This is the live or neutral contact of a blind-mating mains plug on a server power supply. It carries up to 16 A and is plugged and unplugged whenever a module is swapped.

The chassis socket takes a flat blade 6.4 mm wide and 1.2 mm thick. The blade sits in a moulded housing, in a slot of 6.34 x 1.14 mm through a 3 mm web. Take the web's front face as datum. In front of it is a mouth 10 mm deep and 12 mm high, and the blade's tip must end 1.4 mm inside the rim so that earth meets first. Behind the web is a cell 12.5 mm deep, 12 mm high and open at the back, where a 2.5 mm² wire is soldered on before the plug is fitted. The blade must stay put when pushed and when pulled. We need 200,000 a year.

Since the socket fixes width and thickness, the blade can be a flat blank of 1.2 mm brass strip, C260, with no bends. A compound die cuts it; it is tumbled, then gilt over nickel for repeated plugging.

It reaches 8.6 mm forward of the web, and its tip is bevelled at the edges to find the socket. It is pressed in from the mouth. Shoulders 8.4 mm across land on the web and take the push of mating. Just behind the web, barbs 6.9 mm across catch behind the 6.34 mm slot and take the pull.

The tail narrows to 6.1 mm, clear of the slot's ends, and runs 5.5 mm out of the housing's back. The 2.4 mm hole for the wire is there, clear of the plastic when it is soldered. The smallest section is beside that hole: 3.7 x 1.2 = 4.4 mm², or 3.6 A/mm² at 16 A.

The part in OpenSCAD (millimetres):

```openscad
// Mains blade.

$fn = 96;

PLUG_MOUTH = 10;
PLUG_WEB = 3;
BLADE_W = 6.4;
BLADE_T = 1.2;
BLADE_TAIL = 21;
BARB = 0.25;
reach = PLUG_MOUTH - 1.4;
eps = 0.01;

w = BLADE_W / 2;
side = [
    [w - 0.6, -reach], [w, 0.8 - reach], [w, -1.8], [w + 1, -1.8], [w + 1, 0], [w, 0],
    [w, PLUG_WEB + 0.1], [w + BARB, PLUG_WEB + 0.1], [w - 0.15, PLUG_WEB + 3], [w - 0.15, BLADE_TAIL]
];

module blade() {
    difference() {
        linear_extrude(BLADE_T)
            polygon(concat(side, [for (i = [len(side) - 1 : -1 : 0]) [-side[i][0], side[i][1]]]));
        translate([0, BLADE_TAIL - 3.1, -eps])
            cylinder(r = 1.2, h = BLADE_T + 2 * eps);
    }
}

blade();
```
